The power electronics of a 48 V cart need a mounting plate that also closes the back of their box. Zero is the box's middle.

- Frame hangers behind it have M8 threads 214 mm forward and 366 mm aft, at 64 mm below and 106 mm above. They may be a millimetre out.
- The hood in front is 780 × 264 mm with a 20 mm flange all round. Its M6 screws sit 142 mm above and below, five in each row at 190 mm pitch, and one 400 mm out at each end.
- To mount with M6: two motor controllers, 125 × 190 mm, screws on 100 × 174 mm, joined by copper links of 158 mm centres; a contactor (90 mm between screws); a fuse block and a converter (116 mm each); a terminal strip (230 mm).
- 15 cable glands M20 × 1.5, thread 9 mm long.

Each controller carries 100 A continuously and must shed its heat here. Dusty shop, 60 a year.

The plate has to carry heat, threads and a seal, so I use 10 mm aluminium 5052-H32. It spreads the controllers' heat and gives it off at the back, outside the box. The thickness also takes 28 M6 threads at full depth and the glands' 9 mm threads, so no nuts are needed behind. The plate weighs under 7 kg.

The outline is 820 × 304 mm, the hood plus its flange, so the gasket has a flat seat all round. The outline and the hanger holes are laser cut; the threaded holes are then drilled and tapped.

The two controllers stand 158 mm apart, so straight links join their terminals. Contactor, fuse block and converter lie forward of them, and the terminal strip above. All 15 cables leave through the plate itself, so the hood comes off without touching a cable. The four hanger holes are 11 mm for M8, which takes up the frame's scatter.

The part in FreeCAD (millimetres):

```python
"""Power panel. The box's back wall, and the controllers' heat sink.

x points aft from the box's middle; y is the height above the floor, with the box's middle at 342; z runs from the plate's back toward the hood.
"""

import FreeCAD as App
import Part
from FreeCAD import Vector

HEIGHT = 700
DECK_T = 12
UNDER = HEIGHT - DECK_T
RAIL_H = 190
RAIL_LOW = UNDER - RAIL_H
ROW_T = 6
ROW_R = 8
PANEL_ROWS = (-920, -340)
ROW_FLAT = ROW_T + ROW_R  # from the web's back to the flat of the flange, on the frame's folded channels that carry the hangers
SIDES, HANDS = (1, -1), ("left", "right")
CLEAR = {4: 4.5, 6: 6.6, 8: 9, 10: 11, 12: 13.5, 16: 17.5, 20: 22}  # clearance holes, ISO 273 medium
HANGER_GAUGE = 20
HANGER_PITCH = 170
CELL_L = 176
CELL_W = 158
SHORT_LINK = CELL_L / 2
LONG_LINK = CELL_W
PANEL_X = -520
PANEL_V = 342
PANEL_T = 10
PANEL_HANGER_L = 270  # its bolts stand 15 clear of the hood's roof
HOOD_W = 780
HOOD_H = 264
HOOD_FLANGE = 20
HOOD_PITCH = 190
PANEL_W, PANEL_H = HOOD_W + 2 * HOOD_FLANGE, HOOD_H + 2 * HOOD_FLANGE
CONTROLLER_U = 90
CONTROLLER_V = 312
CONTROLLER_BOLTS = (100, 174)
CONTROLLERS = [(CONTROLLER_U + side * LONG_LINK / 2, CONTROLLER_V) for side in SIDES]
B_PLUS, B_MINUS, MOTOR_A, MOTOR_B = 55, 15, -25, -65
SOCKET_V = -45
CONTACTOR_POSTS = 50
CONTACTOR_BOLTS = 90
FUSE_POSTS = 60
FUSE_BOLTS = 116
CONTACTOR = (CONTROLLERS[1][0] - LONG_LINK - CONTACTOR_POSTS / 2, CONTROLLER_V + B_PLUS)
FEED = (CONTACTOR[0] - CONTACTOR_POSTS / 2, CONTACTOR[1])  # the contactor's post on the battery's side
FUSE = (FEED[0] - SHORT_LINK - FUSE_POSTS / 2, FEED[1])
CONVERTER = (FUSE[0], 256)
CONVERTER_BOLTS = 116
STRIP = (CONTROLLER_U, 440)
STRIP_BOLTS = 230
POLE_ROWS = 14
GLAND_D = 20
GLAND_REACH = 90
TOP_ROW = STRIP[1] + POLE_ROWS / 2
PANEL_GLANDS = {
    "feed": (FEED[0] - 85, FEED[1] + 85), "return": (CONTROLLERS[1][0] - GLAND_REACH, CONTROLLER_V + B_MINUS),
    "charge plus": (FUSE[0] - FUSE_POSTS / 2, TOP_ROW), "charge minus": (CONTROLLERS[0][0] + GLAND_REACH, CONTROLLER_V + B_MINUS),
    **{f"{hand} {name}": (u + side * (GLAND_REACH + out), CONTROLLER_V + v) for hand, side, (u, _) in zip(HANDS, SIDES, CONTROLLERS)
       for name, out, v in (("motor A", 0, MOTOR_A), ("motor B", 0, MOTOR_B), ("encoder", 40, SOCKET_V))},
    **{name: (u, TOP_ROW) for name, u in (("beacon", -125), ("left brake", -90), ("right brake", -55), ("supply", 250), ("commands", 290))},
}


def grid_of(u, v):
    return [(a * u / 2, b * v / 2) for a in ((-1, 1) if u else (0,)) for b in ((-1, 1) if v else (0,))]


PANEL_SCREWS = [(u + a, v + b) for (u, v), bolts in [*[(c, CONTROLLER_BOLTS) for c in CONTROLLERS], (CONTACTOR, (0, CONTACTOR_BOLTS)), (FUSE, (FUSE_BOLTS, 0)), (CONVERTER, (CONVERTER_BOLTS, 0)), (STRIP, (STRIP_BOLTS, 0))]
                for a, b in grid_of(*bolts)]
PANEL_BOLTS = [(PANEL_X - x - ROW_FLAT - HANGER_GAUGE, RAIL_LOW - PANEL_HANGER_L / 2 + v) for x in PANEL_ROWS for _, v in grid_of(0, HANGER_PITCH)]
HOOD_HOLES = [*[(k * HOOD_PITCH, v) for k in range(-2, 3) for _, v in grid_of(0, HOOD_H + HOOD_FLANGE)], *grid_of(HOOD_W + HOOD_FLANGE, 0)]
HOOD_SCREWS = [(u, PANEL_V + v) for u, v in HOOD_HOLES]


def drills(points, radius):
    return [Part.makeCylinder(radius, PANEL_T + 2, Vector(u, v, -1)) for u, v in points]


panel = Part.makeBox(PANEL_W, PANEL_H, PANEL_T, Vector(-PANEL_W / 2, PANEL_V - PANEL_H / 2, 0))
panel = panel.makeFillet(10, [e for e in panel.Edges if e.BoundBox.ZLength > PANEL_T / 2])
panel = panel.cut([
    *drills(PANEL_BOLTS, CLEAR[10] / 2),  # a size over, for the scatter of the welded frame
    *drills([*PANEL_SCREWS, *HOOD_SCREWS], 6 / 2),
    *drills(PANEL_GLANDS.values(), GLAND_D / 2),
])

result = panel
Part.show(result)
```
